Two lengthwise members carry the deck of a tracked orchard sprayer, and this is one of them; 600 are needed a year, for wet outdoor use. Measured from its front end, it stands on 50 mm square posts centred at 510 and 1,210 mm, carries a steel deck over its first 1,565 mm, and ends at 1,637 mm under a fan's upright. It bears half of a 215 kg tank centred at 657 mm and half of a 40 kg fan centred at 1,737 mm, with shocks of three times their weight, and takes M6 cover bolts from outside: in its inner face at 1,555 mm, at mid height; in its underside at 910, 1,147, 1,273 and 1,510 mm, on the centre line; and, on the right-hand member only, in its underside at 165 and 445 mm, 13 mm inboard of the centre line.

The load is bending between and beyond two posts, so I take S235 square tube, 50 × 50 × 3, which matches the posts and welds flat under the deck. Its section modulus is 7,910 mm³. The tank gives 3 × 1,055 N × 147 × 553 / 700 = 368 N m, or 47 MPa. The fan's overhang gives 3 × 196 N × 527 mm = 310 N m at the rear post, or 39 MPa, and about 42 MPa at the drilled sections beside it. All are far below the 235 MPa yield.

The wall is too thin to tap, and its inside can't be reached, so 9 mm holes take M6 rivet nuts. The holes for the underside go through top and bottom alike. One sawn and drilled tube, turned over, then serves both sides, and the deck covers the spare holes on top. The hole at 1,555 mm pierces only the inner wall.

The model, in FreeCAD:

```python
"""Rail, drawn on end: z runs back from its front end, and x points to its inner face. The same tube serves both sides: the inner wall takes a rivet nut for the pulley guard, and the holes for those of trays and nose guard go right through."""

import FreeCAD as App
import Part
from FreeCAD import Vector

DECK_Z = 405
DECK_T = 3
DECK_FRONT = -935
UNDER_DECK = DECK_Z - DECK_T
RAIL = (50, 50, 3, 5)
RAIL_Y, RAIL_END, RAIL_Z = 175, 702, UNDER_DECK - RAIL[1] / 2
RAIL_IN = RAIL_Y - RAIL[0] / 2
NOSE_SCREW_X = (-770, -490)
NOSE_SCREW_Y = RAIL_IN + 12
GUARD_SCREW = (620, RAIL_Z)
RIVET_NUT = (9, 14, 13, 1.5)
TRAY_X = (-55, 308)
TRAY_SCREW = (30, 267)
SIDES = (-1, 1)
X, Y, Z = Vector(1, 0, 0), Vector(0, 1, 0), Vector(0, 0, 1)


def at(x, y, z, way=Z):
    """The place at x, y, z whose own z points along way."""
    return App.Placement(Vector(x, y, z), App.Rotation(Z, way))


def bar(w, h, r, length):
    """Solid bar along z with rounded corners."""
    box = Part.makeBox(w, h, length, Vector(-w / 2, -h / 2, 0))
    return box.makeFillet(r, [e for e in box.Edges if e.BoundBox.ZLength > length / 2])


def tube(section, length, holes=()):
    """Hollow section along z; holes are (place, diameter) through one wall."""
    w, h, wall, r = section
    part = bar(w, h, r, length).cut(bar(w - 2 * wall, h - 2 * wall, r - wall, length))
    depth = 2 * wall + 2
    for place, d in holes:
        drill = Part.makeCylinder(d / 2, depth, Vector(0, 0, -depth / 2))
        part = part.cut(drill.transformed(place.toMatrix()))
    return part


guard = [at(RAIL[0] / 2, 0, GUARD_SCREW[0] - DECK_FRONT, X)]
trays = [at(0, s * RAIL[1] / 2, x + dx - DECK_FRONT, Y) for s in SIDES for x in TRAY_X for dx in TRAY_SCREW]
nose = [at(RAIL_Y - NOSE_SCREW_Y, s * RAIL[1] / 2, x - DECK_FRONT, Y) for s in SIDES for x in NOSE_SCREW_X]

result = tube(RAIL, RAIL_END - DECK_FRONT, [(place, RIVET_NUT[0]) for place in guard + trays + nose])
Part.show(result)
```
